A sheet-metal control box needs its left wall. The lid screws down onto it, and air lines pass through it. Build rate: 300 a year.

Datum: underside of the box at mid-depth; y to the back, z up, x inwards from the wall's outer face.
- It stands on a 1.5 mm floor, between front and back walls whose inner faces lie at y = ±141.5. The front wall ends at z = 73.
- The lid's underside is flat at z = 115. Its upper face bends at y = -63 and falls 27 degrees to the front.
- Lid screws, M4, at x = 9: y = 134, 43 and -51 on the flat; 13 and 83 mm down the slope from the bend.
- Fittings with hexagons up to 19 mm pass through at y = 105 and y = -68, z = 26.5.
- An 8 mm hose passes at y = -48, z = 85.5, in a grommet for a 12 mm hole.
- A frame tube lies 4 mm outside, up to z = 51.5.

The lid must be screwed from above, so the wall needs ledges under it. Two flanges, 16 mm wide, turn inwards: one under the flat of the lid and one under the slope. They hold pressed-in M4 nuts, so nobody has to hold a nut inside the closed box. The lowest nut is 82 mm down the slope, not at the brief's 83. There it would be too near the end of its flange: 89 - 83 = 6 mm from its centre, where an M4 nut needs about 7 mm or the edge bulges as it is pressed in. A flange 1 mm longer would touch the front wall. The lid's designer is asked to move the lid's hole up by 1 mm too, to 82 mm; otherwise it misses the nut by that 1 mm.

The two flanges fold along lines 27 degrees apart, and one strip could not follow both. A relief notch at the knee separates them.

The wall is 1.5 mm DC01, laser-cut and folded. It is 282.4 mm deep, which leaves 0.3 mm at each end between the front and back walls, and its lower corners are rounded to clear the bends in the floor sheet. The tip of the sloping flange reaches y = -141.6, 0.1 mm past the front wall's inner face, but it passes 1.5 mm above that wall.

A 19 mm hexagon measures 21.9 mm over its corners, so the two fitting windows are 26 mm. The hose hole is 12 mm for its grommet.

CAD program (CadQuery, mm):

```python
"""Box side left."""

import math
import cadquery as cq

TUBE = 50
FRAME_Z = 65  # middle of the frame tube; FRAME_Z, FEED_Z and BOX_Z count from a level 38.5 below the box
PITCH_Y = 340
CROSS_LENGTH = PITCH_Y - TUBE
BOSS_Y = 105
SWITCH_Y = -68
SHEET, BEND_R = 1.5, 1.5
FOLD = SHEET + BEND_R
BOX_PLAY_Y, SIDE_PLAY = 2, 0.3  # a side: the box in its frame, this wall between the front and back walls
BOX_L = CROSS_LENGTH - 2 * BOX_PLAY_Y
BOX_H, BOX_Z = 116.5, FRAME_Z - TUBE / 2 - SHEET
KNEE_Y = -63
SLOPE = 27  # the face of the control strip, which is the slope of the lid
BACK_H = BOX_H - SHEET
FLANGE, RELIEF, SIDE_STRIP = 16, 1.5, 89
SIDE_Y = BOX_L / 2 - SHEET - SIDE_PLAY
SCREW_EDGE = 9
SCREW_BACK = BOX_L / 2 - SCREW_EDGE
SCREW_YS, SCREW_DOWNS = (SCREW_BACK, 43, -51), (13, 82)  # the lowest nut keeps 7 mm to the end of its flange; the lid's hole must match
CLINCH_M4 = 5.4
FEED_Y, FEED_Z, GROMMET_HOLE = -48, 124, 12
BOSS_WINDOW = 26


def on_strip(down, under=0):
    """(y, z) in the box of a place so far down the control strip and so far under its face."""
    a = math.radians(SLOPE)
    return (KNEE_Y - down * math.cos(a) + under * math.sin(a),
            BOX_H - down * math.sin(a) - under * math.cos(a))


SIDE_HOLES = [(BOSS_WINDOW, BOSS_Y, FRAME_Z), (GROMMET_HOLE, FEED_Y, FEED_Z)]  # diameter, y, height from the same level as FRAME_Z
LEFT_HOLES = [*SIDE_HOLES, (BOSS_WINDOW, SWITCH_Y, FRAME_Z)]
WEB_H = BACK_H - FOLD  # where the flanges start to bend
WEB_KNEE = (SHEET + FOLD) * math.tan(math.radians(SLOPE / 2))
TOP_FLANGE_Y, STRIP_FLANGE_DOWN = KNEE_Y + WEB_KNEE + RELIEF, WEB_KNEE + RELIEF


def side_web(holes):
    """The flat of a side wall, up to where its two flanges begin."""
    web = SHEET + FOLD
    front = on_strip(SIDE_STRIP, web)
    wall = (
        cq.Workplane("YZ")
        .polyline([(-SIDE_Y, SHEET), (SIDE_Y, SHEET), (SIDE_Y, WEB_H), (TOP_FLANGE_Y, WEB_H), (TOP_FLANGE_Y, WEB_H - RELIEF),
                   on_strip(STRIP_FLANGE_DOWN, web + RELIEF), on_strip(STRIP_FLANGE_DOWN, web), front, (-SIDE_Y, front[1] - FOLD)])
        .close()
        .extrude(SHEET)
        .edges("|X").edges("<Z").fillet(BEND_R)
    )
    for d, y, z in holes:
        wall = wall.cut(cq.Workplane("YZ").center(y, z - BOX_Z).circle(d / 2).extrude(SHEET))
    return wall


def side_flange(start, end, screws):
    """A bent flange from y = start down to y = end, under a lid face at z = 0, with its clinch nut holes."""
    bend = -SHEET - FOLD
    body = (
        cq.Workplane("XZ", origin=(0, start, 0))
        .moveTo(FLANGE, -SHEET)
        .lineTo(FOLD, -SHEET)
        .tangentArcPoint((0, bend), relative=False)
        .lineTo(0, bend - 1)
        .lineTo(SHEET, bend - 1)
        .lineTo(SHEET, bend)
        .tangentArcPoint((FOLD, -2 * SHEET), relative=False)
        .lineTo(FLANGE, -2 * SHEET)
        .close()
        .extrude(start - end)
    )
    nuts = (
        cq.Workplane("XY")
        .pushPoints([(SCREW_EDGE, y) for y in screws])
        .circle(CLINCH_M4 / 2)
        .extrude(-2 * FOLD)
    )
    return body.cut(nuts)


top = side_flange(SIDE_Y, TOP_FLANGE_Y, SCREW_YS).translate((0, 0, BOX_H))
strip = (
    side_flange(-STRIP_FLANGE_DOWN, -SIDE_STRIP, [-down for down in SCREW_DOWNS])
    .rotate((0, 0, 0), (1, 0, 0), SLOPE)
    .translate((0, KNEE_Y, BOX_H))
)

result = side_web(LEFT_HOLES).union(top).union(strip)
```
